- Front bearing of the output shaft in a hand-held impact wrench.
- Housing: aluminium, with an 18 mm hole 16.5 mm long, from its inner floor (the datum) to the nose's front end. The floor is flat out to 30 mm diameter. The inside is open for pressing.
- Shaft: hardened and ground, 11.93 mm; it turns in jerks under the blows.
- Behind the bush spins a hardened ring, 28 mm outside and 12.2 mm bore, its face 1.45 mm from the floor. When a socket is pulled off, the shaft draws this ring forward.
- The two hammers strike opposite each other, so the side load is mainly the operator's: 200 N.
- Grease from the hammer unit, nothing else; dust at the nose.
- 2,000 a year.

Phosphor bronze suits a greased shaft that jerks more than it spins. The bush is turned in one setting.

It fills the whole 16.5 mm hole. An even 200 N then gives 200 / (12 × 16.5) = 1 MPa, and the length keeps the shaft straight. The bore is 12 mm, 0.07 mm over the shaft, since pressing the bush in closes some of that play. The outside is 18.045 mm for a firm press fit in aluminium, with a 0.8 mm long taper to start it.

A flange of 24 × 1 mm lies on the housing's inner floor. It stops the bush at the right depth, gives the spinning ring bronze to rub on instead of aluminium, and keeps a pull on the shaft from driving the bush out of the nose. It leaves 0.45 mm to the ring in normal running.

The part in OpenSCAD (millimetres):

```openscad
// Case bush. Z runs inward from the nose's front end; the housing's inner floor, the datum, is at z = 16.5.

$fn = 96;

PRESS = 0.03;
EDGE = 0.3;
CASE_L = 56;
CASE_DEPTH = 39.5;
CASE_BUSH_D = 18;
BUSH_FLANGE_D = 24;
BUSH_FLANGE_T = 1;
ANVIL_D = 12;

// Revolves (diameter, z) points about Z.
module turned(outline) {
    rotate_extrude()
        polygon([for (p = outline) [p[0] / 2, p[1]]]);
}

CASE_BUSH_L = CASE_L - CASE_DEPTH;
CASE_BUSH_OUT = CASE_BUSH_D + 1.5 * PRESS;
CASE_BUSH = [
    [CASE_BUSH_OUT - 2 * EDGE, 0],
    [CASE_BUSH_OUT, 0.8],
    [CASE_BUSH_OUT, CASE_BUSH_L],
    [BUSH_FLANGE_D, CASE_BUSH_L]
];

turned(concat(
    [[ANVIL_D, 0]],
    CASE_BUSH,
    [
        [BUSH_FLANGE_D, CASE_BUSH_L + BUSH_FLANGE_T],
        [ANVIL_D, CASE_BUSH_L + BUSH_FLANGE_T]
    ]
));
```
